This link joins a SCARA robot's shoulder to its elbow, 325 mm away; x counts from the shoulder axis, z from the table, and 1,500 are needed a year. It sits on the shoulder reducer's 110 mm ring (top face z 195, sixteen M4 on 102 mm) above a 144 mm neck that rises from the pedestal at z 109, and holds the elbow reducer's 90 mm ring (lower face z 167, twelve M3 threads on 84 mm), whose 112 mm flange reaches down to z 196, while a fixed housing starts at z 211 over the shoulder. The elbow loads it with 450 N and up to 115 N·m of twist, the drive with 98 N·m, and the end stops with 8 kN each: on a 12 mm pin that stands up at x 116, and on either flank at x 209, z 195 to 216. A 110 mm cap covers the elbow's screw heads from below, at z 155, with four M3 screws on 100 mm; an M14 x 1.5 plug, 10 mm long, closes the hole in the top on the shoulder axis, which leads to the motor shaft's screw.

Twist decides the section. A closed box would need a core, so the arm is a gravity die casting in A356 with a 4 mm top and an open underside, and crossed ribs at ±23° stiffen it between hub and elbow.

In plan it tapers from R90 to R68. Its top is milled flat at z 209, and the underside rises from z 134 to 156, since bending falls toward the elbow. The hub's skirt reaches down to z 113 round the neck, and ten short ribs tie it to the reducer's seat.

The elbow well is 127 mm across at the top and clears the flange by about 7 mm. A 12 mm floor under the reducer takes the screws.

The stop pin is pressed 33 mm deep into a webbed boss. Where the other bumper strikes, each flank is 10 mm thick, and a rib joins the two pads.

CAD program (build123d, mm):

```python
"""Inner arm."""

import math
from functools import cache
from build123d import *

INNER_LINK = 325
J1_ZERO = 180
DRAFT, CORE_DRAFT = 1, 1.5
STOCK = 2  # machining allowance on castings
LEAD_IN = 0.5
PITCH = {3: 0.5, 4: 0.7, 5: 0.8, 6: 1, 8: 1.25}
CLEAR = {3: 3.4, 4: 4.5, 5: 5.5, 6: 6.6, 8: 9}
SINK = {3: 6, 4: 8, 5: 10, 8: 16}
RUN_OUT = 3  # pitches of core hole under a blind thread


def polar(radius, angle, centre=(0, 0)):
    return centre[0] + radius * math.cos(math.radians(angle)), centre[1] + radius * math.sin(math.radians(angle))


def bolt_circle(d, count, start=0, centre=(0, 0)):
    return [polar(d / 2, start + 360 * k / count, centre) for k in range(count)]


def grid(xs, ys):
    return [(x, y) for x in xs for y in ys]


def both(v):
    return -v, v


REDUCER = {"J1": dict(ring=85, ring_pcd=77, teeth=64, outer=110, outer_pcd=102, outer_screws=16, height=34, screw=4, seals=(66, 89),
                      flange=140, pilot=100, flange_pcd=126, flange_hole=CLEAR[6]),
           "J2": dict(ring=70, ring_pcd=62, teeth=51, outer=90, outer_pcd=84, outer_screws=12, height=29, screw=3, seals=(53, 74),
                      flange=112, pilot=86, flange_pcd=99, flange_hole=5)}
FLANGE_WEB = 12
SPIGOT = 3
PEDESTAL_R = 90
DOWEL = 6
NECK_D = 144
NECK_TOP = 149
MARK, MARK_LINE = (3, 14, 1.5), 0.5  # zero marks: width, length, depth where cast; depth where engraved
MASTER_AT = {"J1": (0, -70), "J2": (-76, 0)}  # in housing and outer arm: at a joint's zero a 6 mm gauge pin passes on into the inner arm
MASTER_SLOT = 2  # J1's pin enters a radial slot, which takes up the tolerances of base and column
ELBOW_R, ARM_TOP, ARM_EDGE, BELLY_EDGE, HUB_BOTTOM = 68, 209, 3, 2.5, 113
ARM_BELLY = [(20, 134), (255, 156)]  # the underside rises from the hub to the elbow
ARM_PARTING, ARM_WALL, RIB = 205.5, 4, 4
RIB_CROSSING, RIB_ANGLE = 182, 23  # crossed ribs run from the hub to the elbow well
WELL_D = 127
CAP_Z = 155
CAP_D = 110
CAP_PCD = 100
J1_STOP_X = 116
BUMPER_HIGH = {"J1": 27, "J2": 21}
STOP_PIN, STOP_PIN_LENGTH, STOP_BOSS = 12, {"J1": 60, "J2": 55}, 24
STOP_SEAT, STOP_DEPTH = STOP_PIN - 0.03, {joint: STOP_PIN_LENGTH[joint] - high for joint, high in BUMPER_HIGH.items()}
STOP_PAD, STOP_PAD_X, STOP_RIB = (26, 10), {"J1": 76, "J2": 209}, 5  # a pad, long and thick, backs each spot that a bumper meets, and a rib ties the two
PLUG = 14
PLUG_LENGTH = 10
J1_RING_Z = NECK_TOP + FLANGE_WEB
J1_OUT_Z = J1_RING_Z + REDUCER["J1"]["height"]
TAIL_R = 78
TAIL_X = -12
BODY_BOTTOM = 216
ELBOW_SEAT = 208
J2_RING_Z = ELBOW_SEAT - FLANGE_WEB
J2_OUT_Z = J2_RING_Z - REDUCER["J2"]["height"]
ARM_LINES = (PEDESTAL_R + MARK[1] / 2, INNER_LINK + TAIL_X - TAIL_R - MARK[1] / 2)  # on the inner arm's top, beside the marks of housing and tail
ARM_MASTER_HOLES = [tuple(Vector(MASTER_AT["J1"]).rotate(Axis.Z, -J1_ZERO))[:2], (INNER_LINK + MASTER_AT["J2"][0], 0)]
CUT = Mode.SUBTRACT


def lean(height, angle=DRAFT):
    return height * math.tan(math.radians(angle))


def level(z):
    return Plane.XY.offset(z)


def rounds(plane, points, d, depth, mode=CUT):
    """Round holes or studs from the plane; a negative depth goes against its normal."""
    with BuildSketch(plane) as circles:
        with Locations(*points):
            Circle(d / 2)
    extrude(circles.sketch, abs(depth), dir=plane.z_dir * depth, mode=mode)


def tapped(plane, points, size, depth):
    """Blind threads, with the core hole under them."""
    rounds(plane, points, size, depth)
    rounds(plane, points, size - PITCH[size], depth + math.copysign(RUN_OUT * PITCH[size], depth))


def drafted(outline, z0, z1, draft=DRAFT, edge=0):
    """The outline at z0, drawn to z1 with draft, its far edge rounded."""
    with BuildPart() as body:
        for face in (level(z0) * outline).faces():
            extrude(face if face.normal_at().Z * (z1 - z0) > 0 else -face, abs(z1 - z0), taper=draft)
        if edge:
            fillet(body.edges().group_by(Axis.Z)[-1 if z1 > z0 else 0], edge)
    return body.part


def bosses(points, d, z0, z1, mode=Mode.ADD, draft=CORE_DRAFT):
    """Cast bosses that rise from z0 and are d across at z1."""
    for x, y in points:
        add(Solid.make_cone(d / 2 + lean(abs(z1 - z0), draft), d / 2, abs(z1 - z0), Plane((x, y, z0), z_dir=(0, 0, z1 - z0))), mode=mode)


def roots(part, z, shortest=0):
    """The inside corners on a level."""
    return [e for e in part.edges() if all(abs((e @ k).Z - z) < 0.01 for k in (0, 0.3, 1)) and e.length > shortest and e.is_interior]


def disc(d, at=(0, 0)):
    with BuildSketch() as outline:
        with Locations(at):
            Circle(d / 2)
    return outline.sketch


def pear(r0, x0, r1, x1):
    """Two circles on the x axis and their tangents."""
    angle = math.degrees(math.acos((r0 - r1) / (x1 - x0)))
    with BuildSketch() as outline:
        with BuildLine():
            tail = ThreePointArc(polar(r0, angle, (x0, 0)), (x0 - r0, 0), polar(r0, -angle, (x0, 0)))
            nose = ThreePointArc(polar(r1, -angle, (x1, 0)), (x1 + r1, 0), polar(r1, angle, (x1, 0)))
            Line(tail @ 1, nose @ 0)
            Line(nose @ 1, tail @ 0)
        make_face()
    return outline.sketch


def output_holes(joint):
    return bolt_circle(REDUCER[joint]["outer_pcd"], REDUCER[joint]["outer_screws"])


def seat(plane, at, d, depth):
    """A fitting bore with its lead-in."""
    rounds(plane, [at], d, depth)
    add(Solid.make_cone(d / 2 + LEAD_IN, d / 2, LEAD_IN, Plane(plane.from_local_coords(at), z_dir=plane.z_dir * depth)), mode=CUT)


def stop_backing(joint, inside):
    """Plan of the pads behind a stop's two contacts and of the rib between them; inside is the outline that the pads stand on."""
    with BuildSketch() as backing:
        with Locations((STOP_PAD_X[joint], 0)):
            Rectangle(STOP_PAD[0], 2 * PEDESTAL_R)
        add(inside, mode=CUT)
        with Locations((STOP_PAD_X[joint], 0)):
            Rectangle(STOP_RIB, 2 * PEDESTAL_R)
        fillet(backing.vertices().filter_by_position(Axis.Y, 1 - PEDESTAL_R, PEDESTAL_R - 1), 3)
    return backing.sketch


def stop_seat(plane, x, depth):
    """The pin's reamed seat, with a hole behind it that vents it and takes a drift."""
    seat(plane, (x, 0), STOP_SEAT, depth)
    rounds(plane, [(x, 0)], STOP_PIN - 0.2, depth + math.copysign(1, depth))
    rounds(plane, [(x, 0)], CLEAR[6], depth + math.copysign(6, depth))


@cache
def inner_arm_casting():
    plan, ceiling = pear(PEDESTAL_R, 0, ELBOW_R, INNER_LINK), ARM_TOP - ARM_WALL
    (x0, z0), (x1, z1) = ARM_BELLY
    elbow, stop_end = (INNER_LINK, 0), ARM_TOP - STOP_DEPTH["J1"] - 4
    with BuildPart() as beam:
        add(drafted(plan, ARM_PARTING, HUB_BOTTOM))
        with BuildSketch(Plane.XZ) as under:
            Polygon((-100, 100), (420, 100), (420, z1), (x1, z1), (x0, z0), (-100, z0), align=None)
            fillet(under.vertices().filter_by_position(Axis.X, x0, x1), 100)
        extrude(amount=100, both=True, mode=CUT)
        fillet([e for e in beam.edges() if e.center().Z < z1 + 1 and e.geom_type != GeomType.LINE], BELLY_EDGE)
    with BuildSketch() as pockets:
        inset = ARM_WALL + lean(ARM_PARTING - z0) - 1
        add(pear(PEDESTAL_R - inset, 0, ELBOW_R - inset, INNER_LINK))
        Circle(PEDESTAL_R - 1, mode=CUT)
        add(disc(WELL_D + 2 * RIB, elbow), mode=CUT)
        with Locations((RIB_CROSSING, 0)):
            for way in both(RIB_ANGLE):
                Rectangle(INNER_LINK - ELBOW_R, RIB - 1, rotation=way, mode=CUT)
        fillet(pockets.vertices(), 5)
    with BuildSketch() as spokes:  # from the reducer's seat to the hub's skirt
        with PolarLocations(PEDESTAL_R - 17, 10):
            Rectangle(32, RIB)
    with BuildSketch() as webs:  # from the stop's boss to the hub's skirt and the crossed ribs
        with Locations((J1_STOP_X, 0)):
            Rectangle(STOP_RIB, 2 * lean(RIB_CROSSING - J1_STOP_X, RIB_ANGLE))
            Rectangle(J1_STOP_X - PEDESTAL_R + 2, STOP_RIB, align=(Align.MAX, Align.CENTER))
    with BuildSketch() as foot:  # bears the elbow while its seat is cut, and is milled off afterwards
        with Locations(elbow):
            SlotOverall(ELBOW_R, RIB + 1.5, rotation=90)
    with BuildSketch() as notch:  # over the base's zero mark
        with Locations((PEDESTAL_R - ARM_WALL, 0)):
            Rectangle(2 * ARM_WALL, MARK[0])
    with BuildPart() as room:
        add(drafted(pockets.sketch, z0, ceiling, edge=3))
        add(drafted(disc(2 * (PEDESTAL_R - ARM_WALL - 1)), HUB_BOTTOM, ceiling, edge=3))
        bosses([(J1_STOP_X, 0)], STOP_BOSS, ceiling, stop_end, CUT)
        add(drafted(webs.sketch, ceiling, stop_end + 3), mode=CUT)
        add(drafted(stop_backing("J2", pear(PEDESTAL_R - STOP_PAD[1], 0, ELBOW_R - STOP_PAD[1], INNER_LINK)), ceiling, BODY_BOTTOM - BUMPER_HIGH["J2"] - 3), mode=CUT)
        bosses([(0, 0)], REDUCER["J1"]["outer"] + 9, ceiling, J1_OUT_Z - SPIGOT - STOCK, CUT)
        add(drafted(disc(REDUCER["J1"]["outer"] - 2 * STOCK), J1_OUT_Z - SPIGOT - STOCK, J1_OUT_Z - STOCK, CORE_DRAFT))
        add(drafted(disc(REDUCER["J1"]["ring"]), J1_OUT_Z - STOCK, ceiling - 1, CORE_DRAFT, 3))
        bosses([(0, 0)], PLUG + 10, ceiling, ARM_TOP - PLUG_LENGTH, CUT)
    with BuildPart() as casting:
        add(beam.part)
        add(drafted(disc(2 * PEDESTAL_R), ARM_PARTING, HUB_BOTTOM))
        add(drafted(plan, ARM_PARTING, ARM_TOP, edge=ARM_EDGE))
        add(drafted(pear(PEDESTAL_R - ARM_WALL, 0, ELBOW_R - ARM_WALL, INNER_LINK), ARM_TOP, ARM_TOP + STOCK, 10))
        add(drafted(notch.sketch, HUB_BOTTOM, HUB_BOTTOM + MARK[0]), mode=CUT)
        bosses([elbow], CAP_D + 2, z1, CAP_Z - STOCK)
        add(drafted(foot.sketch, CAP_Z - STOCK, HUB_BOTTOM))
        add(room.part, mode=CUT)
        fillet([e for e in roots(casting.part, ceiling, 300) if e.is_closed and e.radius < NECK_D / 2], 3)
        add(drafted(spokes.sketch, ceiling + 1, J1_OUT_Z - SPIGOT + 1))
        rounds(level(ARM_TOP), [elbow], 2 * ELBOW_R + 4, STOCK)
        add(drafted(disc(WELL_D, elbow), ARM_TOP, J2_OUT_Z + SPIGOT, CORE_DRAFT, 3), mode=CUT)
        add(drafted(disc(REDUCER["J2"]["ring"], elbow), J2_OUT_Z + SPIGOT, CAP_Z + 5, CORE_DRAFT, 3), mode=CUT)
    return casting.part


def zero_lines(plane, xs, depth):
    with BuildSketch(plane) as lines:
        with Locations(*grid(xs, [0])):
            SlotOverall(MARK[1], MARK[0])
    extrude(lines.sketch, abs(depth), dir=plane.z_dir * depth, mode=CUT)


elbow = Plane((INNER_LINK, 0, CAP_Z))
with BuildPart() as arm:
    add(inner_arm_casting())
    split(bisect_by=level(ARM_TOP), keep=Keep.BOTTOM)
    rounds(level(J1_OUT_Z - SPIGOT), [(0, 0)], REDUCER["J1"]["outer"] + 14, -2 * STOCK)
    seat(level(J1_OUT_Z - SPIGOT), (0, 0), REDUCER["J1"]["outer"], SPIGOT)
    rounds(level(J1_OUT_Z), output_holes("J1"), CLEAR[4], ARM_TOP - J1_OUT_Z)
    rounds(level(ARM_TOP), output_holes("J1"), SINK[4], -4.5)
    stop_seat(level(ARM_TOP), J1_STOP_X, -STOP_DEPTH["J1"])
    rounds(level(ARM_TOP), [(0, 0)], PLUG, -PLUG_LENGTH)
    rounds(level(ARM_TOP), ARM_MASTER_HOLES[1:], DOWEL, -2 * ARM_WALL)
    with BuildSketch(level(ARM_TOP)):
        with Locations(ARM_MASTER_HOLES[0]):
            SlotCenterToCenter(MASTER_SLOT, DOWEL, rotation=90)
    extrude(amount=-2 * ARM_WALL, mode=CUT)
    zero_lines(level(ARM_TOP), ARM_LINES, -MARK_LINE)
    rounds(elbow, [(0, 0)], CAP_D + 10, HUB_BOTTOM - CAP_Z)
    seat(level(J2_OUT_Z + SPIGOT), (INNER_LINK, 0), REDUCER["J2"]["outer"], -SPIGOT)
    rounds(elbow, output_holes("J2"), CLEAR[3], J2_OUT_Z - CAP_Z)
    tapped(elbow, bolt_circle(CAP_PCD, 4, 45), 3, 7)

result = arm.part
```
